Water enters a small ducted thruster past its motor, and the blunt front of the motor's hub needs a fairing. Measure from the hub's flat face, forward.

- Hub: 40 mm across. Two pilot holes for 2.9 mm tapping screws, 11.5 mm deep, lie 14 mm either side of the axis.
- A collar 11 mm across turns on the axis from 1.2 to 6.2 mm; the shaft ends at 6.8 mm. Nothing may touch them.
- Two 3 mm holes in the hub's face, 8 mm from the axis and square to the screws, pass air and water and must stay open.
- Comes off with a screwdriver to reach the collar.
- Flooded, down to 100 m.
- 80 a year.

The fairing continues the hub's 40 mm for 13 mm, then curves in to a 4 mm tip at 37 mm. It carries only the flow, so sintered PA12 will do, and the curve costs no machining.

A round cavity of 19 mm clears the turning collar by 4 mm all round. It also just takes in both 3 mm vents, so it floods with the motor and the sea can't crush it.

The screws go through solid nylon beside the cavity. Their heads sit 6 mm from the hub's face, at the bottom of 6.2 mm wells open to the front, where a long screwdriver reaches them. A 2.9 x 16 screw then has 10 mm in the hub's 11.5 mm pilot.

The model, in build123d:

```python
"""Nose cone. The hub's face lies at z = -29, and forward is toward -z."""

import math
from build123d import *

UP = (0, 0, 1)
DOWN = (0, 0, -1)
SIDES = (1, -1)
ON_TOP = (Align.CENTER, Align.CENTER, Align.MAX)
TAPPING_CLEAR = 3.2
TAPPING_SINK = 6.2
HUB_R = 20
NOSE_TIP = -66
BASE_FACE = -29
NOSE_SCREW_R, NOSE_SEAT = 14, -35


def frame(at, way=UP, across=None):
    """A place whose z points along way, and whose x along across."""
    return Location(Plane(origin=tuple(at), x_dir=across, z_dir=way))


def outline(points, plane=Plane.XY):
    """A closed sketch through points; a third number is the radius of the arc that ends there, positive clockwise."""
    with BuildSketch(plane) as sketch:
        with BuildLine():
            for a, b in zip(points, [*points[1:], points[0]]):
                if math.dist(a[:2], b[:2]) > 1e-6:
                    RadiusArc(a[:2], b[:2], b[2]) if len(b) > 2 else Line(a[:2], b[:2])
        make_face()
    return sketch.sketch


def bore(places, d, deep, above=0.0):
    """Plain holes, deep below each place and above over it."""
    with Locations(*[Location(p) * Pos(0, 0, above) for p in places]):
        Cylinder(d / 2, deep + above, align=ON_TOP, mode=Mode.SUBTRACT)


def flat_places(points, z=0.0, way=UP):
    return [frame((x, y, z), way) for x, y in points]


shape = outline([(HUB_R, BASE_FACE), (HUB_R, -42), (2, NOSE_TIP, 27), (0, NOSE_TIP), (0, NOSE_TIP + 5), (9.5, -50, -12), (9.5, BASE_FACE)], Plane.XZ)
screws = flat_places([(0, k * NOSE_SCREW_R) for k in SIDES], NOSE_SEAT, DOWN)
with BuildPart() as nose:
    revolve(shape, Axis.Z)
    bore(screws, TAPPING_CLEAR, 7)
    bore(screws, TAPPING_SINK, 0, 30)

result = nose.part
```
